This is the fixed lower half of a telescoping conveyor leg, standing on a 4 mm floor plate and carrying up to 3.1 kN. Inside it slides an upright, a channel 76.2 mm wide and 38.1 mm deep that faces inward. The upright's web has four 45° slots, 10.8 mm wide and 54 mm between end centres, at 131, 163, 227 and 259 mm above the floor in the normal setting. From there it goes 94 mm down, onto the floor plate, and 60 mm up, and any height between must hold by two M10 bolts. At the lowest setting a wider bracket on the upright comes down to 360 mm. People brush past it indoors, and 32,000 are made a year.

A second channel nested over the upright guides it without extra parts. With 0.5 mm of play a side and 2.7 mm walls it measures 82.6 × 40.8 mm outside. At 256 mm long it still overlaps the upright by 102 mm at the highest setting and stays well below the bracket.

Its six slots slant against those of the upright, so a bolt passes only where two cross. Sliding the leg moves the crossing sideways, up to 34 mm of height either way. With a pitch of 32 mm, neighbouring positions overlap and every height can be reached. If a clamp slips, the slot ends limit the drop. Nearly 12 mm of web remains between slots.

It is pierced, formed and parted in a progressive die. I use plain S235, because the leg is welded to its floor plate, and zinc plate both together afterwards. Tumbling takes off the sharp edges first. A 9 mm hole sits near the bottom of the web.

CAD program (OpenSCAD, mm):

```openscad
// Lower leg. y is the height above the floor. Its slots cross those of the upright.

$fn = 96;

SHEET = 2.7;  // 12 gauge; every bend has an inside radius of one thickness
UPRIGHT_W = 76.2;
UPRIGHT_DEPTH = 38.1;
LEG_L = 256;
LEG_PLAY = 0.5;
SLOT_W = 10.8;  // the width clears the largest square neck of ISO 8678, 10.58
SLOT_L = 54;
SLOT_SLANT = 45;
SLOT_PITCH = 32;
LEG_SLOT_Z = [for (i = [0:5]) 67 + i * SLOT_PITCH];
LEG_HOLE = 9;
LEG_HOLE_AT = [-19, 38];
FOOT_T = 4;
LEG_W = UPRIGHT_W + 2 * (SHEET + LEG_PLAY);
LEG_DEPTH = UPRIGHT_DEPTH + SHEET;
eps = 0.01;

module rounded_rectangle(width, height, r) {
    offset(r = r)
        square([width - 2 * r, height - 2 * r], center = true);
}

// A formed U, its back on the x axis.
module channel_section(width, depth, t) {
    intersection() {
        translate([0, depth])
            difference() {
                rounded_rectangle(width, 2 * depth, 2 * t);
                rounded_rectangle(width - 2 * t, 2 * (depth - t), t);
            }
        translate([-width / 2 - 1, -1])
            square([width + 2, depth + 1]);
    }
}

// A slot along x; length is between the centres of its ends.
module slot(length, width) {
    hull()
        for (x = [-length / 2, length / 2])
            translate([x, 0])
                circle(d = width);
}

module leg() {
    difference() {
        translate([0, FOOT_T + LEG_L, 0])
            rotate([90, 0, 0])
                linear_extrude(LEG_L)
                    channel_section(LEG_W, LEG_DEPTH, SHEET);

        translate([0, 0, -eps])
            linear_extrude(SHEET + 2 * eps) {
                for (z = LEG_SLOT_Z)
                    translate([0, z])
                        rotate(-SLOT_SLANT)
                            slot(SLOT_L, SLOT_W);
                translate(LEG_HOLE_AT)
                    circle(d = LEG_HOLE);
            }
    }
}

leg();
```
